- Pivot for a small plastic swing arm that fetches the tape's end in a tape drive. It joins the arm to the deck and must turn with it, through 84 degrees.
- Datum: deck top, z 0, on the pivot's axis.
- Deck: cast aluminium, reamed hole of 4.00, from z 0 to −4.5, where a boss 6.8 across ends.
- Arm: acetal, rests on the deck at z 0, with a hole of 2.95 from z 0 to 1.95; a magnet closes the hole above that.
- A circuit board lies at z −6.0, and the pin goes in from below.
- Side load up to 30 N; the arm must not lift off by more than 0.3 mm.
- Lightly greased, office air.
- One per drive, 10,000 a year.

Three diameters do three jobs here, and all of them step down toward the arm, so the pin can be cold headed in one piece from 304 stainless wire. That wastes no bar, and the pin won't rust in its greased hole.

The shank is 3.04 by 1.95 and presses into the arm's 2.95 hole until the shoulder stops it. Acetal gives enough to take the 0.09 of interference.

The shoulder is 3.94 in a hole of 4.00 and turns freely. It is 4.7 long in a deck 4.5 thick, so the arm keeps 0.2 mm of end play and can't be clamped by the press. Under 30 N the hole sees 30 / (3.94 x 4.5) = 1.7 MPa on average, little for cast aluminium.

The head, 6 across and 0.8 thick, bears on the boss and leaves 0.5 mm to the board. A chamfer of 0.3 eases the shank into the arm; the head has one too.

The model, in CadQuery:

```python
"""Pivot pin, drawn upside down: z 0 is the deck's top, but the shank points to -z and the head to +z."""

import cadquery as cq

DECK = 10
CART_H = 21.5
SEAT = 13
TAPE_Z = SEAT + CART_H / 2
BOSS_Z = 5.5
FLOORS = {1: 12, -1: 10.3}
POST_FOOT = TAPE_Z - FLOORS[-1]
PARK_MAGNET = (3, 1)
MAGNET_TOP = POST_FOOT - 0.5
PIVOT_PIN = (3.04, MAGNET_TOP - PARK_MAGNET[1] - DECK, 3.94, DECK - BOSS_Z + 0.2, 6, 0.8)


def headed_pin(shank, length, shoulder, height, head, thick):
    return (
        cq.Workplane("XY")
        .circle(shank / 2)
        .extrude(-length)
        .faces(">Z")
        .workplane()
        .circle(shoulder / 2)
        .extrude(height)
        .faces(">Z")
        .workplane()
        .circle(head / 2)
        .extrude(thick)
        .faces("<Z or >Z")
        .edges()
        .chamfer(0.3)
    )


result = headed_pin(*PIVOT_PIN)
```
